Between the last two joints of a wheelchair-mounted arm sits a short hollow elbow, lacquered to match its neighbours, of which 100 are made a year. Take joint A's plane and axis as datum: joint B's axis is square to A's and runs 38 mm above that plane, and B's own plane lies 69 mm from A's axis. Each joint has a ring with a 57.4 mm sleeve that reaches from 8.8 to 17 mm inside its plane, and a band that leaves 62.8 mm for the shell's end; a drive reaches 31 mm in from A, 54 mm across for the first 26 mm and 30 mm beyond; another reaches 36 mm in from B, 48 mm across for the first 29 mm and at most 42 mm beyond; the joints' peak torque is 6.8 N m, and the load hangs 190 mm from A's axis.

Two round mouths at right angles, so close together, leave a tight bend with a hollow that no straight core could leave. Powder printing makes it without tooling, and loose powder comes out through the mouths.

PA12 is soft, at about 1,700 MPa, but the part is short. With a 2.6 mm wall the narrowest section has a second moment near 110,000 mm⁴. Even 6.8 N m over 70 mm turns it by only 6,800 × 70 / (1,700 × 110,000) = 2.5 mrad, about 0.4 mm at the load.

Both ends are 62 mm circles. Between them the section slims at the waist and follows the two drives. The ring seats are 57.6 mm, which leaves 0.1 mm for adhesive and 2.2 mm of wall outside it. Printing holds such a diameter only to about ±0.3 mm, which could close that gap, so the seats must be printed at 57 mm and then bored to the 57.6 mm drawn here. On the inside of the bend the wall turns away and holds joint A's sleeve over only part of its length. Each seat runs 0.5 mm deeper than its sleeve, so the sleeve can't bottom. The seats are masked when the shell is lacquered, because adhesive must grip the bare polyamide.

The part in build123d (millimetres):

```python
"""Second wrist shell."""

import math
from itertools import accumulate
from types import SimpleNamespace as Sizes
from build123d import *

WRIST_2_LENGTH, WRIST_2_OFFSET = 69, 38
BOND_LINE = 0.1
GEAR_SEAT = -2
ROTOR_BEARING_W, CROSS_W, WASHER_H, LIP = 4, 8, 0.6, 0.8
CLAMP_GAP = 0.2  # the seats of a clamped bearing are this much shorter than its rings (0 to -0.12 wide), so that the screws press them
ENCODER_T = 2
SENSOR_GAP = 1.6
MAGNET_ROOM = 0.6
COVER_PILOT, COVER_T = 1.2, 1.5


def actuator(**sizes):
    """Adds the stations along the axis that follow from the sizes."""
    j = Sizes(**sizes)
    j.stagger = 180 / j.row_n
    j.gear_top = GEAR_SEAT + j.gear_w
    j.cup_top = GEAR_SEAT + j.cup_len
    j.boss_z, j.cross_z = j.cup_top - 1, j.cup_top + 2
    j.cross_top = j.cross_z + CROSS_W
    j.housing_top = j.cross_top + LIP - CLAMP_GAP
    j.clamp_top = j.cross_top + LIP + j.clamp_t
    j.cap_z = j.clamp_top + j.gear_m + 0.5
    j.cap_boss_top = j.cap_z + j.cap_t + j.cap_boss
    j.wave_seat = GEAR_SEAT - CLAMP_GAP * j.retained
    j.stack_z = j.windings_z - (j.motor_len - j.stack) / 2
    j.rotor_end = j.stack_z - j.stack - 2
    j.rear_z = j.rotor_end - 0.6
    j.rear_end = j.rear_z - ROTOR_BEARING_W
    j.cover_lip = j.rear_end - WASHER_H - LIP
    j.housing_end = j.windings_z - j.motor_len - 1 - COVER_PILOT
    j.cover_face = j.housing_end - COVER_T
    j.shaft_end = j.cover_lip - 0.4 - ENCODER_T
    j.board_z = j.shaft_end - SENSOR_GAP
    j.magnet_z = j.shaft_end + j.magnet_back
    j.magnet_top = j.magnet_z + j.magnet[1]
    j.shaft_seal_z = j.magnet_top + MAGNET_ROOM
    j.cover_r = j.motor_od / 2 + 2
    j.row_r = j.ring_od / 2 - j.row_sink
    return j


SMALL = actuator(
    name="Small", shell=62, band=68, band_w=20,
    ring_od=64, ring_len=8.8, pilot=58, pilot_len=7.6, seal=55.3, sleeve=57.4, sleeve_bore=54.6, sleeve_end=17,
    row_z=4.3, row_n=6, row_m=3, row_len=6, row_sink=0.5,
    gear_od=50, gear_w=4.5, gear_pd=35.56, gear_pcd=44, gear_n=6, gear_m=2.5, gear_len=30, register=39, cup_len=11,
    boss=23, boss_pcd=15, boss_bore=9, boss_len=25, dowel=(2, 18), dowel_at=(30, 210), flange_t=4,
    wave_bore=11, wave_pcd=15.5, wave_m=2, wave_len=8,
    cross=(20, 36), clamp_t=1.2, flute_d=8, flute_gap=17, cap_od=54, cap_t=2, cap_boss=2,
    motor_od=40, stack=8, motor_len=15.2, windings_z=-8, motor_gap_d=25.5, motor_gap=0.4, motor_bore=17, slots=12, poles=14, lead_r=17.2,
    front=(20, 27), rear=(15, 21), retained=False, tube=8, shaft_seal=(9, 13), magnet=(12, 4), magnet_back=0.4, slip=(6, 15))
UP = (Align.CENTER, Align.CENTER, Align.MIN)
FLIP = Rot(180, 0, 0)
WRIST_WALL = 2.6
SEAT_RUN_OUT = 0.5


def round_end(x, offset, joint):
    return (x, offset - joint.shell / 2, x, offset + joint.shell / 2, joint.shell / 2, 0.5, 2, 2)


def round_start(joint):
    return (joint.shell / 2, joint.ring_len, -joint.shell / 2, joint.ring_len, joint.shell / 2, 0.5, 2, 2)


WRIST_2_ROWS = [
    round_start(SMALL),
    (31, 9.6, -31, 19, 31, 0.5, 2, 2),
    (31.2, 10.4, -29.6, 29, 30.8, 0.49, 2, 2.05),
    (31.6, 11, -24, 39.5, 30.4, 0.46, 2, 2.2),
    (32.2, 11.3, -11, 44.5, 30.2, 0.4, 2.1, 3.2),
    (33, 11.4, 3, 46.5, 28.6, 0.36, 2.3, 5),
    (34, 11.4, 16, 49.5, 26.6, 0.42, 2.5, 4.6),
    (35.5, 11, 28, 58.5, 27, 0.5, 2.4, 2.7),
    (41, 9, 39.5, 66.5, 30, 0.5, 2.1, 2),
    round_end(50, WRIST_2_OFFSET, SMALL),
    round_end(WRIST_2_LENGTH - SMALL.ring_len, WRIST_2_OFFSET, SMALL),
]


def even(rows, steps, pitch):
    """Rows about one pitch apart, on curves that pass through the given ones and never overshoot them."""
    rates = [[(v - u) / h for u, v in zip(a, b)] for a, b, h in zip(rows, rows[1:], steps)]
    slopes = [rates[0], *([2 * p * q / (p + q) if p * q > 0 else 0 for p, q in zip(a, b)] for a, b in zip(rates, rates[1:])), rates[-1]]
    starts, count, out = [0, *accumulate(steps)], round(sum(steps) / pitch), []
    for i in range(count + 1):
        s = starts[-1] * i / count
        k = max(j for j in range(len(steps)) if starts[j] <= s)
        t, h = (s - starts[k]) / steps[k], steps[k]
        out.append([(1 + 2 * t) * (1 - t) ** 2 * a + t * (1 - t) ** 2 * h * p + t * t * (3 - 2 * t) * b + t * t * (t - 1) * h * q
                    for a, b, p, q in zip(rows[k], rows[k + 1], slopes[k], slopes[k + 1])])
    return out


def link_section(inner, outer, half, mid, n_in, n_out):
    """Four splines, which meet on the XZ plane and on the widest line."""
    centre, edges = inner + (outer - inner) * mid, []
    spokes = [inner - centre, Vector(0, half, 0), outer - centre, Vector(0, -half, 0), inner - centre]
    turns = [(math.cos(k * math.pi / 16), math.sin(k * math.pi / 16)) for k in range(9)]
    for a, b, n in zip(spokes, spokes[1:], (n_in, n_out, n_out, n_in)):
        points = [centre + (a * c + b * s) / (c ** n + s ** n) ** (1 / n) for c, s in turns]
        edges.append(Edge.make_spline(points, [b * math.pi / 16, -a * math.pi / 16], parameters=list(range(9)), scale=False))
    return Wire(edges)


def link_sections(rows, wall=0.0, pitch=5):
    """The sections of a link's outside or, with a wall, of the room inside it, which runs 1 past both ends."""
    rows = even(rows, [math.dist(a[2:4], b[2:4]) for a, b in zip(rows, rows[1:])], pitch)
    inner, outer = ([Vector(r[k], 0, r[k + 1]) for r in rows] for k in (0, 2))
    sections, last = [], len(rows) - 1
    for k, r in enumerate(rows):
        a, b = max(k - 1, 0), min(k + 1, last)
        across = (outer[k] - inner[k]).normalized()
        if k in (0, last):
            past = Vector(across.Z, 0, -across.X) * (1 if k else -1) * bool(wall)
            ends, lean = (inner[k] + across * wall + past, outer[k] - across * wall + past), 0
        else:
            t_in, t_out = (inner[b] - inner[a]).normalized(), (outer[b] - outer[a]).normalized()
            ends = (inner[k] + Vector(-t_in.Z, 0, t_in.X) * wall, outer[k] + Vector(t_out.Z, 0, -t_out.X) * wall)
            lean = (rows[b][4] - rows[a][4]) / ((inner[b] + outer[b] - inner[a] - outer[a]).length / 2)
        sections.append(link_section(*ends, r[4] - wall * math.hypot(1, lean), *r[5:]))
    return sections


def link_body(rows, wall=0.0):
    return Solid.make_loft(link_sections(rows, wall))


def tube_end(length, offset):
    """The joint plane at the end of a link's neck; its Z points out of the link."""
    return Location(Plane((length, 0, offset), x_dir=(0, 0, 1), z_dir=(1, 0, 0)))


def link_room(rows, wall, seats):
    """The hollow of a link. Only a wall thinner than WRIST_WALL gets a collar in each mouth; this shell has none."""
    with BuildPart() as room:
        add(link_body(rows, wall))
        for place, joint in seats * (wall < WRIST_WALL):
            with BuildSketch(Plane(place)):
                Circle(joint.sleeve / 2 + BOND_LINE + wall)
                Circle(joint.sleeve_bore / 2, mode=Mode.SUBTRACT)
            extrude(amount=joint.sleeve_end, mode=Mode.SUBTRACT)
    return room.part


rows = WRIST_2_ROWS
wall = WRIST_WALL
seats = [(Location(), SMALL), (tube_end(WRIST_2_LENGTH, WRIST_2_OFFSET) * FLIP, SMALL)]

with BuildPart() as shell:
    add(link_body(rows))
    add(link_room(rows, wall, seats), mode=Mode.SUBTRACT)
    for place, joint in seats:
        with Locations(place):
            Cylinder(joint.sleeve / 2 + BOND_LINE, joint.sleeve_end + SEAT_RUN_OUT, align=UP, mode=Mode.SUBTRACT)

result = shell.part
```
